This is the upright pin on which the front wheels of a 340 kg pallet-wrapping robot steer. Take the underside of the lower bearing as datum. Two 25 x 52 x 15 mm ball bearings sit at 0 to 15 and 63 to 78 mm above it, with a spacer between them and a 3 mm washer on top. A 20 mm thick steering lever follows, from 81 to 101 mm, and an M10 bolt with a washer clamps the whole stack. Seen from above, the lever points 32° anticlockwise from the bracket's centre line to the rear. Below, the pin is fixed for good in the steering bracket's top, 13 mm of steel whose upper face lies 46 mm under the datum. In a hard stop one wheel can take 2,000 N, 92 mm off the axis. When the steering runs into its damper, up to 190 N m passes between pin and lever. 500 a year.

Bending and the drive to the lever decide this pin. At the lower bearing, 2,000 N x 92 mm = 184 N m acts on a 25 mm section of 1,534 mm³, which gives 120 MPa. S355 leaves a factor of three and still welds well.

It is turned from bar. The foot is 32 mm thick, so a 3.5 mm shoulder carries the bearing's inner ring, and it runs 11 mm past the bracket's underside to leave room for a second weld.

The lever sits on two milled flats, 18 mm apart. Under 190 N m their edges see about 200 MPa, close to the yield of S235, which is the second reason for S355. Flats also hold the lever at its angle to the bracket and let it come off again. For that, the pin is welded in with its flats turned 32° from the bracket's centre line, the same way as the lever.

The top ends 0.5 mm below the lever's face, so the washer clamps the stack and not the pin. The M10 thread is 25 mm deep.

CAD program (CadQuery, mm):

```python
"""Kingpin. z = 0 is the floor; the datum, the lower bearing's underside, lies at z = 258 (DECK). The lever points along x."""

import math
import cadquery as cq

BOTH = (-1, 1)  # left, right


def tan(degrees):
    return math.tan(math.radians(degrees))


def turned(profile):
    """Feature: a profile of (radius, height) revolved about the z axis."""
    return cq.Workplane("XZ").polyline(profile).close().revolve(360, (0, 0, 0), (0, 1, 0))


DECK = 258
HOUSING_HEIGHT = 78
LEVER_Z = DECK + HOUSING_HEIGHT + 3
LEVER_SHEET = 20
TAP_DRILL = {5: 4.2, 6: 5, 8: 6.8, 10: 8.5}


def tapped(thread, top, point_angle=140):
    """Feature: a blind thread, 2.5 diameters deep, and the drilled hole that runs on under it."""
    r, drill = thread / 2, TAP_DRILL[thread] / 2
    thread_end = top - 2.5 * thread
    drill_end = thread_end - 4
    return turned([(0, top), (r, top), (r, thread_end), (drill, thread_end), (drill, drill_end), (0, drill_end - drill / tan(point_angle / 2))])


KINGPIN_D = 32
KINGPIN_SEAT = 25
KINGPIN_FLATS = 18
KINGPIN_FOOT = 188
KINGPIN_TOP = LEVER_Z + LEVER_SHEET - 0.5
flats = True

r, seat = KINGPIN_D / 2, KINGPIN_SEAT / 2
pin = turned([(0, KINGPIN_FOOT), (r - 1, KINGPIN_FOOT), (r, KINGPIN_FOOT + 1), (r, DECK - 0.5), (r - 0.5, DECK), (seat, DECK), (seat, KINGPIN_TOP - 1), (seat - 1, KINGPIN_TOP), (0, KINGPIN_TOP)])
pin = pin.cut(tapped(10, KINGPIN_TOP))
if flats:
    pin = pin.cut(
        cq.Workplane("XY", origin=(0, 0, LEVER_Z - 1))
        .pushPoints([(0, way * (KINGPIN_FLATS / 2 + r) / 2) for way in BOTH])
        .rect(2 * r, r - KINGPIN_FLATS / 2)
        .extrude(KINGPIN_TOP - (LEVER_Z - 1))
    )

result = pin
```
